This is the floor and side walls of a tracked robot's hull, which holds a 70 kg battery and two drives and keeps sand out. Measure up from two cross beams below it and forward from its rear end. The beams lie 272 and 980 mm forward, with M12 bolts 150 and 360 mm either side of the middle. The drives' axis is 1,310 forward and 207 up; each drive passes a 100 mm barrel through the wall, with four M12 bolts on a 145 mm circle at 45 degrees. Other parts brace the wall there. The drives need 850 mm between the walls and their plugs reach 330 up; the tracks leave 960 mm. Battery straps bolt down with M8, 740 and 1,060 forward, 350 mm either side. A gasketed deck and a shell frame screw on above with M6, and separate plates close both ends. Twenty a year.

I make floor, walls and deck flanges from one sheet, so the long lower corners are bends and can't leak. It is 3 mm S235, laser-cut and bent four times, from a blank about 1.6 m wide.

The outside width is 860 mm, which leaves 854 inside for the drives and 50 to each track. The height of 337 mm clears the plugs. At the top, 42 mm flanges turn inward: they stiffen the walls, carry the gasket and take 22 pressed-in M6 nuts, so nobody has to hold a nut inside a closed hull. Arms reach in past the flanges' inner edges to fit the drives and battery, and edges left sharp from the laser could cut them. So I break these edges by 0.2 mm over 1,356 mm, and leave only the rear 60 mm square, where a cross tube is welded on.

Each drive opening is 100.4 mm, a close fit round the barrel, with 13.5 mm bolt holes. The floor's beam holes are 14 mm, since they must meet a welded frame. At the front the floor stops 66 mm short and the walls are cut on a slope, so that a bent nose plate can close the end and ride up over sand.

The part in build123d (millimetres):

```python
"""Hull tub, placed as in the whole robot: its rear end is at x = 660, forward is -x, and the top of the cross beams is at z = 233.

The skirt, ledge, hood and tower sizes belong to the shell above it; most serve only the list of weld seams.
"""

import math
from build123d import *

SKIRT_T, HOOD_T = 1.5, 1.5
BEND_R = {1.5: 2, 2: 2.5, 3: 4, 4: 5}  # inside radius for each sheet thickness
EDGE_BREAK = 0.2  # at 45 degrees, on the cut edges of panels, plates and tubes that are too long to tumble
SKIRT_X0, SKIRT_X1, SKIRT_Y = -848, 876, 718
HEM_FRONT, HEM_REAR, BROW_Z = 495, 463, 647
LEDGE_Z = 798
LEDGE_X0 = -754
LEDGE_X1 = 834
LEDGE_Y0 = 647
CHAMFER_X, CHAMFER_FRONT, CHAMFER_REAR = -690, 22, 130  # the 45 degree shoulder widens toward the rear
HOOD_Z, HOOD_X0, HOOD_X1, HOOD_Y = LEDGE_Z + SKIRT_T, -750, 829, 586
ROOF_Z, ROOF_X0, ROOF_X1, ROOF_Y = 1065, -79, 800, 314
TOWER_Z, TOWER_X0, TOWER_X1, TOWER_X2 = 1410, 393, 800, 1066
NOTCH_Z = 1183
CHIN_Z = 1262
TOWER_SCREW_X = 374
FRAME_X = (-570, TOWER_SCREW_X)
FOOT_PITCH = 76
HULL_T, HULL_X0, HULL_X1, HULL_Y, HULL_Z0, HULL_Z1 = 3, -756, 660, 430, 233, 570
KNEE_X, KNEE_Z, HULL_FLANGE, FLANGE_Y = -690, 296, 42, 404
SILL = 60  # width of the cross tube that is welded between the deck flanges' rear ends
DECK_SCREWS = [(x, y) for x in (-730, -390, -245, -100, 45, 190, 590) for y in (-FLANGE_Y, FLANGE_Y)]
BATTERY = (520, 640, 230)
BATTERY_X = -240
STRAP_PITCH = 320
STRAP_FOOT = 44
SPROCKET = (-650, 440)
BEAM_X = (-320, 388)
BEAM_BOLT_Y = (-360, -150, 150, 360)
CLEAR = {3: 3.4, 4: 4.5, 5: 5.5, 6: 6.6, 8: 9, 10: 11, 12: 13.5}
CLINCH_HOLE = {4: 5.4, 5: 6.4, 6: 8.7}
HOUSING_D = 100
DRIVE_PCD = 145
Y = Vector(0, 1, 0)
Z = Vector(0, 0, 1)


def polar(length, degrees, start=(0, 0)):
    return start[0] + length * math.cos(math.radians(degrees)), start[1] + length * math.sin(math.radians(degrees))


def circle_of(d, count, first=0):
    return [polar(d / 2, first + 360 * k / count) for k in range(count)]


def sides(ring):
    return list(zip(ring, [*ring[1:], ring[0]]))


def normal(ring):
    return sum((a.cross(b) for a, b in sides(ring)), Vector()).normalized()


def set_back(ring, on, way, depth):
    """What is left of a facet beyond a line that lies so deep from one of its sides."""
    kept = []
    for a, b in sides(ring):
        da, db = (a - on).dot(way) - depth, (b - on).dot(way) - depth
        kept += [a] * (da >= 0) + ([a + (b - a) * (da / (da - db))] if da * db < 0 else [])
    return kept


def folded(facets, t, outward):
    """Sheet on flat facets, on the side that outward shows for the first; a facet is bent from the earlier one whose side it shares."""
    rings, bends, r = [[Vector(p) for p in facet] for facet in facets], [], BEND_R[t]
    if normal(rings[0]).dot(outward) < 0:
        rings[0].reverse()
    for k, ring in enumerate(rings[1:], 1):
        j, a, b = next((j, a, b) for j in range(k) for a, b in sides(rings[j]) if a in ring and b in ring)
        if (a, b) in sides(ring):
            ring.reverse()
        bends.append((j, k, a, (b - a).normalized()))
    normals, zones = [normal(ring) for ring in rings], []
    for j, k, a, along in bends:
        angle, convex = normals[j].get_angle(normals[k]), normals[j].cross(normals[k]).dot(along) > 0
        depth, ways = (r if convex else r + t) * math.tan(math.radians(angle / 2)), (normals[j].cross(along), along.cross(normals[k]))
        rings[j], rings[k] = set_back(rings[j], a, ways[0], depth), set_back(rings[k], a, ways[1], depth)
        zones.append((angle, convex, depth, ways))
    with BuildPart() as part:
        for (j, k, a, along), (angle, convex, depth, ways) in zip(bends, zones):
            spans = [[(p - a).dot(along) for p in rings[i] if abs((p - a).dot(way) - depth) < 1e-5] for i, way in zip((j, k), ways)]
            start, end = (a + ways[0] * depth + along * s for s in (max(map(min, spans)), min(map(max, spans))))
            section = Face(Wire.make_polygon([start, end, end + normals[j] * t, start + normals[j] * t]))
            revolve(section, Axis(start - normals[j] * r, along) if convex else Axis(start + normals[j] * (r + t), -along), angle)
        for ring, n in zip(rings, normals):
            extrude(Face(Wire.make_polygon(ring)), amount=t, dir=n)
    return part.part


def on_seam(point):
    """Whether a point lies on the root of one of the corner welds, left or right."""
    left = (point.X, -abs(point.Y), point.Z)
    return any(math.isclose(math.dist(a, left) + math.dist(left, b), math.dist(a, b)) for a, b in SEAMS)


def cut_edges(part):
    """Each flat face of a sheet piece, with those of its edges that are no bend, round hole or root of a weld."""
    t = 2 * part.volume / part.area  # mean thickness
    bends = [face for face in part.faces().filter_by(GeomType.CYLINDER) if max(edge.length for edge in face.edges().filter_by(GeomType.LINE)) > 2 * t]
    bent = {edge for face in bends for edge in face.edges()}
    flats = [face for face in part.faces().filter_by(GeomType.PLANE) if face.area > t * face.outer_wire().length]
    return [(face, [edge for edge in face.edges() if edge.length > 2 * HOOD_T and not (edge in bent or edge.is_closed or on_seam(edge @ 0.5))]) for face in flats]


def into_face(face, edge, s):
    """The way from a place on an edge into its face."""
    up = face.normal_at()
    return up.cross(edge % s) * (1 if face.is_inside(edge @ 0.5 + up.cross(edge % 0.5) * EDGE_BREAK) else -1)


def lengthwise(stations, x0, x1):
    """The facets of a sheet that is bent along x, from stations (y, z)."""
    return [[(x0, *a), (x1, *a), (x1, *b), (x0, *b)] for a, b in zip(stations, stations[1:])]


def mirrored(facets):
    return [[Vector(p[0], -p[1], p[2]) for p in map(tuple, facet)] for facet in facets]


def facet_plane(facet):
    """The plane of a flat panel of the shell's left side, facing out."""
    ring = [Vector(p) for p in facet]
    n = normal(ring)
    return Plane(ring[0], x_dir=ring[1] - ring[0], z_dir=n if n.Y < 0 else -n)


def shoulder(x):
    return CHAMFER_FRONT + (CHAMFER_REAR - CHAMFER_FRONT) * (x - CHAMFER_X) / (SKIRT_X1 - CHAMFER_X)


def ledge_edge(x):
    return Vector(x, shoulder(x) - SKIRT_Y, LEDGE_Z)


def side_edge(x):
    return Vector(x, -SKIRT_Y, LEDGE_Z - shoulder(x))


BROW, LEDGE_CORNER = Vector(SKIRT_X0, -SKIRT_Y, BROW_Z), Vector(LEDGE_X0, -LEDGE_Y0, LEDGE_Z)
CORNER_PLANE = facet_plane([BROW, LEDGE_CORNER, side_edge(CHAMFER_X)])
SHOULDER_TIP = Vector(CORNER_PLANE.intersect(Axis(ledge_edge(0), ledge_edge(1) - ledge_edge(0))))
SKIRT_CORNER = [BROW, LEDGE_CORNER, SHOULDER_TIP, side_edge(CHAMFER_X)]
HOOD_SIDE = [(HOOD_X0, -HOOD_Y, HOOD_Z), (HOOD_X1, -HOOD_Y, HOOD_Z), (ROOF_X1, -ROOF_Y, ROOF_Z), (ROOF_X0, -ROOF_Y, ROOF_Z)]
BACK = Vector(HOOD_X1 - ROOF_X1, 0, HOOD_Z - ROOF_Z).normalized()
HOOD_BACK = Plane((ROOF_X1, 0, ROOF_Z), x_dir=BACK, z_dir=BACK.cross(Y)).offset(HOOD_T)  # outside of the rear, x down it
ROOF_TOP = ROOF_Z + HOOD_T
TOWER_HEEL, TOWER_NOTCH = (HOOD_BACK.origin + BACK * ((z - HOOD_BACK.origin.Z) / BACK.Z) for z in (ROOF_TOP, NOTCH_Z))
TOWER_Y = ROOF_Y - HOOD_T
TOWER_SIDE = [(x, -TOWER_Y, z) for x, z in ((TOWER_X0, ROOF_TOP), (TOWER_HEEL.X, ROOF_TOP), (TOWER_NOTCH.X, NOTCH_Z), (TOWER_X2, CHIN_Z), (TOWER_X2, TOWER_Z), (TOWER_X1, TOWER_Z))]
FLOOR_Z = HULL_Z0 + HULL_T
SEAMS = [*sides(SKIRT_CORNER), *sides(HOOD_SIDE), *sides(TOWER_SIDE),  # here the bent panels keep a square inner edge, to be fitted up and welded
         ((SKIRT_X0, -SKIRT_Y, HEM_FRONT), BROW), ((SKIRT_X1, -SKIRT_Y, HEM_REAR), side_edge(SKIRT_X1)),
         (side_edge(SKIRT_X1), ledge_edge(LEDGE_X1)), ((TOWER_X2, -TOWER_Y, CHIN_Z), (TOWER_X2, TOWER_Y, CHIN_Z)),
         *[((x, -HOOD_Y, HOOD_Z), (x, HOOD_Y, HOOD_Z)) for x in (HOOD_X0, HOOD_X1)], ((KNEE_X, -HULL_Y, FLOOR_Z), (KNEE_X, HULL_Y, FLOOR_Z)),
         *[[(x, HULL_FLANGE + HULL_T - HULL_Y, z) for x in (HULL_X0, HULL_X1)] for z in (HULL_Z1 - HULL_T, HULL_Z1)]]  # the deck flanges' inner edges; a cross tube is welded to their rear ends, and the rest is broken separately below
FRAME_BOLTS = [(x + dx, y) for x in FRAME_X for dx in (-FOOT_PITCH / 2, FOOT_PITCH / 2) for y in (-FLANGE_Y, FLANGE_Y)]
STRAP_Y = BATTERY[1] / 2 + 0.5
STRAP_BOLTS = [(BATTERY_X + dx, y * (STRAP_Y + STRAP_FOOT - 14)) for dx in (-STRAP_PITCH / 2, STRAP_PITCH / 2) for y in (-1, 1)]


def drive_holes(at=(0, 0)):
    return [(*at, HOUSING_D + 0.4), *[(at[0] + u, at[1] + v, CLEAR[12]) for u, v in circle_of(DRIVE_PCD, 4, 45)]]


def hull_tub_blank():
    y, top = HULL_Y - HULL_T, HULL_Z1 - HULL_T
    chin = (Vector(KNEE_X - HULL_X0, FLOOR_Z - KNEE_Z)).normalized() * 4
    side = [(x, -y, z) for x, z in ((KNEE_X, FLOOR_Z), (HULL_X1, FLOOR_Z), (HULL_X1, top), (HULL_X0, top), (HULL_X0, KNEE_Z + 4), (HULL_X0 + chin.X, KNEE_Z + chin.Y))]
    left = [side, *lengthwise([(-y, top), (HULL_FLANGE - y, top)], HULL_X0, HULL_X1)]
    with BuildPart() as part:
        add(folded([*lengthwise([(-y, FLOOR_Z), (y, FLOOR_Z)], KNEE_X, HULL_X1), *left, *mirrored(left)], HULL_T, -Z))
        with BuildSketch(Plane.XZ):
            for u, v, d in drive_holes(SPROCKET):
                with Locations((u, v)):
                    Circle(d / 2)
        extrude(amount=HULL_Y, both=True, mode=Mode.SUBTRACT)
        for places, z, d in ((DECK_SCREWS + FRAME_BOLTS, HULL_Z1, CLINCH_HOLE[6]), (STRAP_BOLTS, FLOOR_Z, CLEAR[8]),
                             ([(x, y) for x in BEAM_X for y in BEAM_BOLT_Y], FLOOR_Z, CLEAR[12] + 0.5)):
            with Locations(*[(*p, z) for p in places]):
                Hole(d / 2, HULL_T)
    return part.part


part = hull_tub_blank()
which = cut_edges

wedges = []
for face, edges in which(part):
    for edge in edges:
        up, inward = face.normal_at(), into_face(face, edge, 0)
        section = Face(Wire.make_polygon([edge @ 0 + (inward * u + up * v) * EDGE_BREAK for u, v in ((2, 1), (-1, 1), (-1, -2))]))
        wedges.append(Solid.sweep(section, edge))
for side in (-1, 1):  # the deck flanges' inner edges, as far as the cross tube
    for z, up in ((HULL_Z1 - HULL_T, -Z), (HULL_Z1, Z)):
        edge = Edge.make_line(*[Vector(x, side * (HULL_Y - HULL_T - HULL_FLANGE), z) for x in (HULL_X0, HULL_X1 - SILL)])
        section = Face(Wire.make_polygon([edge @ 0 + (Y * side * u + up * v) * EDGE_BREAK for u, v in ((2, 1), (-1, 1), (-1, -2))]))
        wedges.append(Solid.sweep(section, edge))
with BuildPart() as result:
    add(part)
    add(wedges, mode=Mode.SUBTRACT)

result = result.part
```
